Please design the roof of a small camera quadcopter. It ties four posts together and carries a video processing box underneath.

Datum: the craft's centre, x aft, y to the side.

- Posts: 5 mm across with 4.8 mm end faces, M3 threads, at (-24, ±11.5) and (28, ±11). The screws take 0.2 N·m.
- Box: 33 mm square, metal, flat against the underside, held by M2 screws and nuts on a 25.5 mm square. A 20 mm square M2 pattern must fit as well.
- An antenna bracket lies on top at the rear posts. Its keel, 13.8 mm wide and 2 mm deep, hangs between them from x = 24.5 to 31.5, and a coax drops through there.

A hard landing makes the 9.3 g box pull with 19 N. Every gram counts. It flies outdoors in dry weather. We build 50 a year.

I rout this from 3 mm glass-filled nylon plate: stiff, light, and no tooling beyond a cutter. No corner of the outline is tighter than R2.

The landing load sets the waist. A 19.5 mm hole in the middle saves 1.2 g and leaves 2.95 mm of plate on each side. The box pulls at its screws, which bends that section by about 120 N·mm. With W = 5.9 x 3² / 6 = 8.9 mm³ that is 14 MPa, which this nylon bears easily.

Both ends have notches 14.4 mm wide. The rear one takes the keel with 0.3 mm to spare on each side and lets the coax through.

The holes are close, 3.2 mm for M3 and 2.2 mm for M2, to keep face under the fasteners. At 0.2 N·m an M3 screw pulls about 330 N. Over the 10 mm² left under a post's end, that is 33 MPa.

The part in OpenSCAD (millimetres):

```openscad
// Top plate.

$fn = 96;

STACK = 25.5;  // the two standard board patterns
MINI_STACK = 20;
M2_DRILL = 2.2;  // ISO 273 fine: the most face under heads and posts
M3_DRILL = 3.2;
FRONT_X = -24;
FRONT_Y = 11.5;
REAR_X = 28;
REAR_Y = 11;
TOP_T = 3;
TOP_HOLE_D = 19.5;
TOP_SIDE = [
    [-13.2, 7.2, 4.5], [-25.5, 7.2, 2], [-27.6, 10.5, 2], [-26.5, 15, 2.5], [-21, 15, 2], [-17.2, 10.4, 2.5],
    [-14.8, 15.5, 2.5], [-9, 15.5, 3], [-6, 12.7, 4], [6, 12.7, 4], [9, 15.5, 3], [14.6, 15.5, 2.5],
    [18, 11.2, 3.5], [23.5, 15, 4], [31.8, 15, 3.5], [31.8, 7.2, 3.5], [13.4, 7.2, 3.5]
];
POSTS = [[FRONT_X, -FRONT_Y], [FRONT_X, FRONT_Y], [REAR_X, -REAR_Y], [REAR_X, REAR_Y]];
CORNERS = [[-1, -1], [1, -1], [1, 1], [-1, 1]];
STACK_HOLES = [for (c = CORNERS) c * STACK / 2];
MINI_STACK_HOLES = [for (c = CORNERS) c * MINI_STACK / 2];

function xy(c) = [c[0], c[1]];
function unit(v) = v / norm(v);

// The arc of radius r that rounds corner p between its neighbours a and b.
function corner_arc(a, p, b, r) =
    let (
        u = unit(p - a),
        v = unit(b - p),
        turn = atan2(cross(u, v), u * v),
        side = sign(turn),
        centre = p - r * tan(abs(turn) / 2) * u + side * r * [-u[1], u[0]],
        start = atan2(-side * u[0], side * u[1]),
        steps = max(1, ceil($fn * abs(turn) / 360))
    )
    [for (k = [0:steps]) centre + r * [cos(start + turn * k / steps), sin(start + turn * k / steps)]];

// A face through corners [x, y, radius].
module outline(corners) {
    n = len(corners);
    polygon([
        for (i = [0:n - 1])
            each corner_arc(xy(corners[(i + n - 1) % n]), xy(corners[i]), xy(corners[(i + 1) % n]), corners[i][2])
    ]);
}

module top_plan() {
    last = len(TOP_SIDE) - 1;
    outline(concat(
        TOP_SIDE,
        [for (i = [last:-1:0]) [TOP_SIDE[i][0], -TOP_SIDE[i][1], TOP_SIDE[i][2]]]
    ));
}

module holes(places, d) {
    for (p = places)
        translate(p) circle(d = d);
}

linear_extrude(TOP_T)
    difference() {
        top_plan();
        circle(d = TOP_HOLE_D);
        holes(POSTS, M3_DRILL);
        holes(concat(STACK_HOLES, MINI_STACK_HOLES), M2_DRILL);
    }
```
